This socket joins the arm of an indicator stand to a ball on its base, and locks when a cup inside presses on the ball. Heights are from the ball's centre, positive toward the arm.

- Ball 12.5 mm. Its neck is 7 mm in diameter and widens to 8 from −7.5 to −10.5, where a wide flat boss begins.
- The neck must swing to 90 degrees on two opposite sides, with the socket clear of the boss.
- The ball goes in from the arm's side.
- Cup: 12.75 mm outside, from 4 to 8 mm.
- Arm: external M14 x 1, its end at 8.5 mm, with a collar of 15.5 mm diameter at 15.5.
- Locking force 3,400 N along the axis. The ball must come free when it is released.
- Oil, chips and coolant mist.
- 4,000 a year.

With the neck at 90 degrees, the boss is 10.5 mm from the socket's axis. I make the outside 20.5 mm and keep 0.25 clear. Inside, a 13 mm bore passes ball and cup, and the M14 x 1 thread starts above it.

The ball rests on an inturned lip that narrows to 9.8 mm. A seat near the ball's equator would wedge, so a cone relieves the bore and contact starts 25 degrees past it.

The two notches are 8.2 mm wide, for the 8 mm collar. One is 1.7 mm deeper than the other. They split the lower part into two jaws, which the locking force tries to spread, so the notch roots are the weak spot. I turn the socket from 42CrMo4, mill round-ended notches, harden it and grind the seat. The outside curves down to 15.5 mm at the top to meet the arm's collar.

The part in CadQuery (millimetres):

```python
"""Lower socket."""

from math import cos, radians, sin, sqrt, tan
import cadquery as cq


class Lower:
    """The lower arm and its ball joint; heights in the socket are from the ball's centre."""
    socket_d, top, mouth, end_d, round_l = 20.5, 15.5, 5.5, 15.5, 7
    notch_w, notch_z = 8.2, 2
    ball_d, lip_d, flare_d, seat_angle = 12.5, 9.8, 12, 25
    thread, pitch, arm_end = 14, 1, 8.5


FAR_NOTCH_Z = 0.3


def seat_depth(j):
    """How far the lip of a socket lies below the ball's centre."""
    return sqrt(j.ball_d ** 2 - j.lip_d ** 2) / 2


def tapped_to(j):
    return j.arm_end - 1.5 * j.pitch


def seat_cone(j):
    """Both ends of the cone that leads from the bore to the seat, which touches the ball only where it cannot wedge."""
    bore, angle = (j.thread - j.pitch) / 2, radians(j.seat_angle)
    r, z = j.ball_d / 2 * cos(angle), -j.ball_d / 2 * sin(angle)
    return (bore, z + (bore - r) / tan(angle)), (r, z)


j = Lower

r, end, bore = j.socket_d / 2, j.end_d / 2, (j.thread - j.pitch) / 2
tapped = tapped_to(j)
# radius of the rounding at the mouth, tangent to the outside at z = -1
mouth_round = ((r - end) ** 2 + (j.mouth - 1) ** 2) / (2 * (r - end))

barrel = (
    cq.Workplane("XZ")
    .moveTo(r, -1)
    .lineTo(r, j.top - j.round_l)
    .tangentArcPoint((end, j.top), relative=False)
    .lineTo(j.thread / 2, j.top)
    .lineTo(j.thread / 2, tapped)
    .lineTo(bore, tapped)
    .lineTo(*seat_cone(j)[0])
    .lineTo(*seat_cone(j)[1])
    .radiusArc((j.lip_d / 2, -seat_depth(j)), j.ball_d / 2)
    .lineTo(j.flare_d / 2, -j.mouth)
    .lineTo(end, -j.mouth)
    .radiusArc((r, -1), -mouth_round)
    .close()
    .revolve(360, (0, 0), (0, 1))
)

for side, z in ((1, j.notch_z), (-1, FAR_NOTCH_Z)):  # notches for the stud's neck
    notch = (
        cq.Workplane("XZ")
        .center(0, -j.mouth)
        .slot2D(2 * (z + j.mouth) + j.notch_w, j.notch_w, 90)
        .extrude(side * j.socket_d)
    )
    barrel = barrel.cut(notch)

result = barrel
```
